An 84 mm stack of these sheets forms the stator of a two-phase stepper motor with 1.8° steps, 8.5 N m of holding torque and up to 2,700 rpm; 3.36 million sheets are needed a year. From the motor's axis, the rotor is 47.84 mm across with 50 teeth and needs an air gap of 0.08 mm, four M4 tie screws run through at (-24.5, 38.5) and its quarter turns, and the motor's M6 mounting screws at (±34.8, ±34.8) must stay within reach from behind. The section is 86 mm square at most, and the coils are wound in place by a needle 2.2 mm thick.

With 50 rotor teeth the pitch is 7.2°. Eight poles stand 45° apart, which is 6.25 pitches, so each pole is a quarter pitch, or one 1.8° step, out of line with the last. Six teeth fit on a pole, and the rest becomes a 2.5 mm slot mouth for the needle.

At 2,700 rpm the flux reverses 4,500 times a second, so the sheet is 0.5 mm electrical steel, stamped in a progressive die. The poles are 11 mm wide. Each sends half its flux each way round the yoke, which needs 5.5 mm; there are 6.5 mm behind the upright and level poles and 5.6 behind the diagonal ones.

The corners are cut back to 28 mm from the axis for the mounting screws. Four grooves, 0.4 mm deep, keep the stack's weld seams below the surface. The 48 mm bore is honed after welding, because stamped edges alone would not hold an air gap of 0.08 mm. The die stamps it at 47.9 mm, which leaves the hone 0.05 mm of stock all round; from a bore stamped at 48 mm, the same honing would open the air gap to 0.13 mm. The program draws the sheet as stamped.

The part in FreeCAD (millimetres):

```python
"""Stator lamination."""

from math import cos, radians, sin, tan

import FreeCAD as App
import Part
from FreeCAD import Vector

FRAME = 86
HALF = FRAME / 2
RELIEF, RELIEF_R, EDGE_R = 28, 6, 2.5  # corner reliefs behind the mounting holes
SCREW_ACROSS, SCREW_OUT = 24.5, 38.5  # tie screws, on one side of each corner
TIE_HOLE = 4.5
SHEET = 0.5
BORE, HONE_STOCK = 48, 0.05  # the bore as honed, and what the hone takes off all round
POLES, POLE_W, POLE_TEETH, YOKE = 8, 11, 6, 36.5
SHOE, SLOT_MOUTH, SLOT_R = 26.9, 2.5, 0.8
TEETH, TOOTH_GAP, TOOTH_DEPTH = 50, 1.75, 1.1
TOOTH_PITCH, POLE_PITCH = 360 / TEETH, 360 / POLES
SEAM_OUT, SEAM_D, SEAM_DEPTH = 37.5, 2, 0.4  # grooves for the stack's weld seams, in the four level ledges


def turned(point, angle):
    x, y = point
    return x * cos(radians(angle)) - y * sin(radians(angle)), x * sin(radians(angle)) + y * cos(radians(angle))


QUARTERS = (0, 90, 180, 270)
TIE_SPOTS = [turned((-SCREW_ACROSS, SCREW_OUT), a) for a in QUARTERS]
SEAM_SPOTS = [(side * SEAM_OUT, up * (RELIEF + SEAM_D / 2 - SEAM_DEPTH)) for side in (-1, 1) for up in (-1, 1)]
GAP_ANGLES = [pole * POLE_PITCH + (k - (POLE_TEETH - 2) / 2) * TOOTH_PITCH for pole in range(POLES) for k in range(POLE_TEETH - 1)]


def rounded(corners):
    """A face of (x, y, radius) corners."""
    points = [Vector(x, y, 0) for x, y, _ in corners]
    arcs = []
    for i, corner in enumerate(points):
        radius = corners[i][2]
        back = (points[i - 1] - corner).normalize()
        ahead = (points[(i + 1) % len(points)] - corner).normalize()
        half = back.getAngle(ahead) / 2
        setback = radius / tan(half)
        middle = corner + (back + ahead).normalize() * (radius / sin(half) - radius)
        arcs.append((corner + back * setback, middle, corner + ahead * setback))
    edges = []
    for arc, following in zip(arcs, arcs[1:] + arcs[:1]):
        edges.append(Part.Arc(*arc).toShape())
        edges.append(Part.LineSegment(arc[2], following[0]).toShape())
    return Part.Face(Part.Wire(edges))


def frame_corners():
    """The motor's section: a square with four relieved corners."""
    quarter = [(HALF, RELIEF, EDGE_R), (RELIEF, RELIEF, RELIEF_R), (RELIEF, HALF, EDGE_R)]
    return [(*turned(c[:2], a), c[2]) for a in QUARTERS for c in quarter]


def slot_corners():
    """The winding space between two poles, its middle along X."""
    half = radians(POLE_PITCH / 2)
    pole = POLE_W / 2
    side = [(SHOE, pole / cos(half) - SHOE * tan(half)), turned((YOKE, pole), -POLE_PITCH / 2)]
    return [(x, y, SLOT_R) for x, y in (*side, (YOKE / cos(half), 0), *((x, -y) for x, y in reversed(side)))]


def slot_outline():
    """The slot with its mouth, which runs out into the bore."""
    mouth = [(BORE / 2 - 1.5, -SLOT_MOUTH / 2, SHEET), (SHOE, -SLOT_MOUTH / 2, SHEET)]
    return mouth + slot_corners() + [(x, -y, r) for x, y, r in mouth[::-1]]


def gap_outline():
    """The round-ended gap between two teeth, on the bore at X."""
    r = TOOTH_GAP / 2
    inner, outer = BORE / 2 - TOOTH_DEPTH + r, BORE / 2 + TOOTH_DEPTH - r
    return Part.Face(Part.Wire([
        Part.LineSegment(Vector(inner, -r, 0), Vector(outer, -r, 0)).toShape(),
        Part.Arc(Vector(outer, -r, 0), Vector(outer + r, 0, 0), Vector(outer, r, 0)).toShape(),
        Part.LineSegment(Vector(outer, r, 0), Vector(inner, r, 0)).toShape(),
        Part.Arc(Vector(inner, r, 0), Vector(inner - r, 0, 0), Vector(inner, -r, 0)).toShape(),
    ]))


ORIGIN, UP = Vector(0, 0, 0), Vector(0, 0, 1)

sheet = rounded(frame_corners()).extrude(UP * SHEET)
slot = rounded(slot_outline()).extrude(UP * SHEET)
gap = gap_outline().extrude(UP * SHEET)

cutters = [Part.makeCylinder(SEAM_D / 2, SHEET, Vector(x, y, 0)) for x, y in SEAM_SPOTS]
cutters += [Part.makeCylinder(TIE_HOLE / 2, SHEET, Vector(x, y, 0)) for x, y in TIE_SPOTS]
cutters.append(Part.makeCylinder(BORE / 2 - HONE_STOCK, SHEET))  # as stamped
cutters += [slot.rotated(ORIGIN, UP, (pole + 0.5) * POLE_PITCH) for pole in range(POLES)]
cutters += [gap.rotated(ORIGIN, UP, a) for a in GAP_ANGLES]

result = sheet.cut(cutters).removeSplitter()
Part.show(result)
```
